Inside an underwater vehicle's dry hull, this part carries two power converters and takes their heat to the hull's end ring, which water of up to 40 °C cools. About 38 W comes from each. From the hull's axis: the ring's flat inner face begins at 98 mm radius and has eight evenly spaced M4 threads on 102.5 mm, the first 22.5° above the horizontal; the hull's bore is 110 mm in radius. Each converter is 111 x 36 mm, with M3 holes 100 x 26 mm apart. An electronics tray fixes by three M4 screws 12 mm up, at 0 and 60 mm to each side, and a camera shelf by two, 58 mm down and 22 mm to each side. A leak sensor 18 mm wide attaches by an M3 screw 98 mm down, and an earth lead by an M4 screw. The shelf stands on the ring's side of the part, all else on the other. A camera cable passes through. Any water in the dome beyond must drain back to the sensor. Ten a year.

Heat sets the thickness. I use 6 mm 6061, which conducts well, laser-cut, then drilled and tapped: the 2.5 mm holes for the M3 threads are too small to laser cleanly at this thickness. It is left bare so that paint or anodising spoils neither the thermal nor the earth contact.

The disc has a radius of 108 mm: it overlaps the ring's face by 10 mm and still slides into the bore. The converters lie across it, 62 mm above and below the centre, close to the rim. From a converter's middle to the ring, the plate's resistance is about 0.036 / (167 × 0.111 × 0.006) = 0.32 K/W, and 3 mm plate would double it. With the joints I expect 0.6 K/W, so a case runs near 40 + 0.6 × 38 = 63 °C, to be tested.

Six millimetres also holds the M3 and M4 threads without nuts. The cable has a 36 x 20 mm way. Two notches at the foot reach above the ring's bore, so water from the dome runs through to the sensor. A puddle up to 1.5 mm deep, a few millilitres, stays in the ring's bore between them. That misses the need to drain any water: a groove 10 mm wide and 2 mm deep must be milled in the face toward the ring, from 95 mm below the centre straight down to the rim. It opens the bore's lowest point, 98 mm down, to the hull's floor under the sensor, and leaves 4 mm of plate for the sensor's M3 thread.

The part in build123d (millimetres):

```python
"""Heat plate. The aft bay's bulkhead. Both converters lie on it close to its rim, which is bedded in thermal paste on the sea-cooled end ring: about 0.6 K/W from each case."""

from build123d import *

CLEAR = {3: 3.4, 4: 4.5, 5: 5.5, 6: 6.6}
BULKHEAD_BOLT_R = 102.5
EARTH_AT = (-72, -58)
TUBE_D = 20
BULKHEAD_R = 108
HEAT_PLATE_T = 6
TRAY_BOLTS = [(y, 12) for y in (-60, 0, 60)]
BULKHEAD_WAYS = {"Window": (56, (100, 44, 12)), "Slot": (-79, (36, 20, 9))}
PLATE_WAY_AT = (58, -30)
CONVERTER_Z = 62
CONVERTER_BOLT = (50, 13)
SHELF_BOLTS = [(y, -58) for y in (-22, 22)]
LEAK_AT = (0, -98)
DRAIN_Y, DRAIN_W, DRAIN_TOP = 22, 10, -89  # a notch on each side of the probe drains the dome's room to it
Z = Vector(0, 0, 1)
SIDES = (-1, 1)


def at(point, way=Z, x=None):
    return Plane(point, x_dir=x, z_dir=way).location


def axial(r, z, angles, way=Z):
    return [Rot(0, 0, a) * at((r, 0, z), way) for a in angles]


def cope(places, d=TUBE_D, length=80):
    """Cuts a round hole of diameter d right through the plate at each place."""
    with Locations(*places):
        Cylinder(d / 2, length, mode=Mode.SUBTRACT)


DOME_BOLTS = BULKHEAD_BOLTS = [22.5 + 45 * k for k in range(8)]
CONVERTER_BOLTS = [(i * CONVERTER_BOLT[0], j * CONVERTER_BOLT[1]) for i in SIDES for j in SIDES]


def drain_notches():
    with BuildSketch() as notches:
        for s in SIDES:
            SlotCenterPoint((s * DRAIN_Y, -BULKHEAD_R), (s * DRAIN_Y, DRAIN_TOP - DRAIN_W / 2), DRAIN_W)
    return notches.sketch


with BuildPart() as plate:
    with BuildSketch():
        Circle(BULKHEAD_R)
        with Locations(PLATE_WAY_AT):
            RectangleRounded(*BULKHEAD_WAYS["Slot"][1], mode=Mode.SUBTRACT)
    extrude(amount=HEAT_PLATE_T)
    extrude(drain_notches(), HEAT_PLATE_T, dir=Z, mode=Mode.SUBTRACT)
    cope(axial(BULKHEAD_BOLT_R, 0, BULKHEAD_BOLTS), CLEAR[4])
    cope([Pos(p) for p in TRAY_BOLTS + SHELF_BOLTS + [EARTH_AT]], 4)
    cope([Pos(x, y + s * CONVERTER_Z) for s in SIDES for x, y in CONVERTER_BOLTS] + [Pos(LEAK_AT)], 3)

result = plate.part
```
